A seat's universal joint stands on a bridge that spans the drives of a motion platform. The bridge is built as two halves that are bolted together at the middle. You have the level piece at the top of one half.

Measure from the bridge's middle. The piece starts 1 mm from it, and its axis runs level to 125 mm. There it is welded to a member of the same section that slopes down at 30°. Two joint plates clamp the piece front and back, 60 mm apart, by one M8 bolt through it at 20 mm, at axis height. A splice plate lies underneath, held by two vertical M8 bolts at 52 mm, 13 mm to each side of the axis. The joint plates' bolt is tightened hard and must hold by friction.

The joint brings 500 N fore-and-aft; the bridge's legs are 448 mm apart. Indoor use, 800 a year.

The joint plates set the depth at 60 mm, so I use S235 tube of 60 × 30 with a 2.5 mm wall, laid flat. It is sawn, drilled, welded and powder-coated, and the plates' seats are masked so that they clamp on bare steel.

Strength is easy. At the joint bolt, 250 N × 204 mm = 51 N m acts on about 4,500 mm³ net, which is 11 MPa. The section is there for stiffness and for broad clamping faces.

The outer end is cut at 15°, half of the 30° bend, so that two equal tubes meet all round. The axis is 124 mm long.

Tightened bolts would crush a hollow tube. Each hole is therefore 9 mm right through and opened to 12.2 mm in one wall, to take a 12 mm sleeve that bears on the far wall. One such hole runs fore-and-aft, and two run vertically for the splice.

The part in CadQuery (millimetres):

```python
"""Arch top: the level piece of the bridge. x runs outward along its axis from the inner end, which lies 1 mm from the bridge's middle; z is up."""

import math
import cadquery as cq

SIDES = (1, -1)  # to each side of the axis

TUBE_60_30 = (60, 30, 2.5, 4)  # w across, h high, wall, r
PAIR = 20  # bolts go in pairs, this far to each side
CRUSH_TUBE, CRUSH_PLAY = {8: (9, 12), 10: (11, 14)}, 0.2  # bore and outside of the sleeve that keeps a bolt from crushing a tube
ARCH_KNEE_X = 125
ARCH_SLOPE = 30
ARCH_GAP = 1
SPLICE_BOLTS = (52, 13)

w, h, wall, r = TUBE_60_30
length = ARCH_KNEE_X - ARCH_GAP
bore, outside = CRUSH_TUBE[8]

piece = cq.Workplane("YZ").rect(w, h).extrude(length + h).edges("|X").fillet(r)
inside = (
    cq.Workplane("YZ")
    .rect(w - 2 * wall, h - 2 * wall)
    .extrude(length + h)
    .edges("|X")
    .fillet(r - wall)
)
piece = piece.cut(inside)

# The outer end leans toward +x at the top
lean = h * math.tan(math.radians(ARCH_SLOPE / 2))
end = (
    cq.Workplane("XZ")
    .polyline([(length - lean, -h), (length + 2 * h, -h), (length + 2 * h, h), (length + lean, h)])
    .close()
    .extrude(w, both=True)
)
piece = piece.cut(end)

# Through holes, opened in one face for a crush sleeve
piece = (
    piece.copyWorkplane(cq.Workplane("XZ", origin=(0, -w / 2, 0)))
    .pushPoints([(PAIR - ARCH_GAP, 0)])
    .cboreHole(bore, outside + CRUSH_PLAY, wall + 1)
)
piece = (
    piece.copyWorkplane(cq.Workplane("XY", origin=(0, 0, h / 2)))
    .pushPoints([(SPLICE_BOLTS[0] - ARCH_GAP, side * SPLICE_BOLTS[1]) for side in SIDES])
    .cboreHole(bore, outside + CRUSH_PLAY, wall + 1)
)

result = piece
```
